A carriage runs over a glass cutter's beam at 2 m/s, and this plate joins its parts. Datum: the reducer's axis, with x along the travel and y positive away from the cut line. The reducer has a 60 pilot and four M6 on a 70 circle. Four rail blocks below sit at x ±60, y ±72, each with M5 on 36 x 32. Tool cylinders hang at y -231.6: 25 bore at x 0 and -65 (M5, 26 square), 50 bore at x 90 (M8, 46.5 square), the last pushing up with 1180 N. An upright tool plate below, 260 wide, takes M6 at y -192.25, x -110, -33, 35 and 110. M12x1 switches go at y -28, x -94, 94 and 118, and a cable bracket on M5 at x ±15, y 91. Leave a way through for tubes. Rubber buffers meet the ends at y 0. Sixty a year.

Everything bolts to one flat plate, and it must be light because it is accelerated on every pass. In 6061-T6, 260 x 376.6 x 15.88 weighs about 4 kg with its holes.

The thickness comes from the overhang. The 50 bore cylinder pushes up 144 mm ahead of the front block screws: 1180 x 144 / (238 x 15.88²/6) = 17 MPa, and about 0.2 mm of bending ahead of the blocks. Strength is ample; the stiffness keeps the tools on line.

The outline is laser-cut from tooling plate, which is flat enough for the blocks without milling. Only the 60 register is bored on the mill, since it places the pinion against the rack. The other holes are drilled in a jig.

The switches screw into threaded holes, so one nut each locks them at the right height. A 20 mm hole at x -105, y -232 lets tubes and leads through ahead of the tool plate, where it comes out 10 mm beside the nearest cylinder. Closer to the reducer, at y -112, it would open 74 mm behind the tool plate, which spans the whole width and would shut it off from the cylinders. Corners are rounded to 12.

The model, in build123d:

```python
"""Upper carriage plate."""

import math
from build123d import *

UP = (0, 0, 1)
ON_BASE = (Align.CENTER, Align.CENTER, Align.MIN)
SIDES = (-1, 1)


def grid(xs, ys, *rest):
    return [(x, y, *rest) for x in xs for y in ys]


def both(*values):
    return sorted(s * v for v in values for s in SIDES)


def box_tube(w, h, wall):
    return {"type": "box", "w": w, "h": h, "wall": wall, "r": 2 * wall}


T13 = 12.7
T16 = 15.88
CLEAR = {3: 3.4, 4: 4.5, 5: 5.5, 6: 6.6, 8: 9, 10: 11, 12: 13.5, 16: 17.5, 20: 22}
THROAT = 130
MAIN_BEAM = box_tube(203.2, 152.4, 6.35)
MAIN_Y = THROAT + MAIN_BEAM["w"] / 2
RAIL_20 = dict(w=20, h=17.5, waist=14.6, screw=5, pitch=120, sink=8.5, top=30, wide=44, long=77.5, holes=(36, 32), thread=5, deep=6)  # every second screw
RAIL_12 = dict(w=12, h=8, waist=10, screw=3, pitch=25, sink=4.5, top=13, wide=27, long=45.4, holes=(20, 20), thread=3, deep=3.5)
RAIL_GAUGE = 72
BLOCK_X = 60
CARRIAGE_HALF = 130
CARRIAGE_BACK = 103
SERVO_CIRCLE = 90
REDUCER_PILOT = 60
REDUCER_CIRCLE = 70
SERVO_BOLTS, REDUCER_BOLTS = [grid(both(c / math.sqrt(8)), both(c / math.sqrt(8))) for c in (SERVO_CIRCLE, REDUCER_CIRCLE)]
SWITCHES = (-94, 94, 118)
SWITCH_Y = -28
LEAD_HOLE = (25 - CARRIAGE_HALF, -232)  # ahead of the tool plate, beside the cylinders
CHAIN_BOLTS = grid(both(15), [CARRIAGE_BACK - 12])
COMPACT = {25: dict(side=39.5, dead=39, holes=26, thread=5, rod=10, neck=6, kk=8, pitch=1.25, stud=16, port=(10, 20)),
           50: dict(side=65.5, dead=45, holes=46.5, thread=8, rod=16, neck=8, kk=12, pitch=1.25, stud=22, port=(13, 27)),
           63: dict(side=75.5, dead=49, holes=56.5, thread=8, rod=16, neck=8, kk=10, pitch=1.5, stud=0, port=(13, 27))}
SCORE_X = 0
ROLLER_X = 90
BLADE_X = -65
UPPER_AXIS = -MAIN_Y
SLIDE_BACK = 20
TOOL_PLATE_OFF = SLIDE_BACK + RAIL_12["top"]
UPPER_PLATE_BOLTS = (-110, -33, 35, 110)


def at(origin, z=UP, x=None):
    return Plane(origin, x_dir=x, z_dir=z).location


def moved(points, dx=0, dy=0):
    return [(x + dx, y + dy) for x, y in points]


def square(pitch):
    return grid(both(pitch / 2), both(pitch / 2))


def block_holes(rail):
    return grid(both(rail["holes"][0] / 2), both(rail["holes"][1] / 2))


def panel(x0, x1, y0, y1, r=0, plane=Plane.XY):
    with BuildSketch(plane) as shape:
        with Locations(((x0 + x1) / 2, (y0 + y1) / 2)):
            RectangleRounded(x1 - x0, y1 - y0, r) if r else Rectangle(x1 - x0, y1 - y0)
    return shape.sketch


def boss(spots, d, height, way=UP, mode=Mode.ADD):
    with Locations(*[at(p, way) for p in spots]):
        Cylinder(d / 2, height, align=ON_BASE, mode=mode)


def drill(spots, d, depth, way=UP):
    boss(spots, d, depth, way, Mode.SUBTRACT)


def carriage_block_screws():
    return [p for x, y in grid(both(BLOCK_X), both(RAIL_GAUGE)) for p in moved(block_holes(RAIL_20), x, y)]


def switch_spots(flip):
    return [(flip * x, SWITCH_Y) for x in SWITCHES]


flip = 1
axis = UPPER_AXIS
nose = 42
cylinders = [(SCORE_X, 25), (ROLLER_X, 50), (BLADE_X, 25)]
plate_bolts = UPPER_PLATE_BOLTS

with BuildPart() as plate:
    extrude(panel(-CARRIAGE_HALF, CARRIAGE_HALF, axis - nose, CARRIAGE_BACK, 12), amount=T16)
    drill([(0, 0)], REDUCER_PILOT, T16)
    drill(REDUCER_BOLTS + grid(plate_bolts, [axis + TOOL_PLATE_OFF + T13 / 2]), CLEAR[6], T16)
    drill(carriage_block_screws(), CLEAR[5], T16)
    drill(CHAIN_BOLTS, 5, T16)
    drill(switch_spots(flip), 12, T16)
    for x, bore in cylinders:
        drill(moved(square(COMPACT[bore]["holes"]), x, axis), CLEAR[COMPACT[bore]["thread"]], T16)
    drill([LEAD_HOLE], 20, T16)

result = plate.part
```
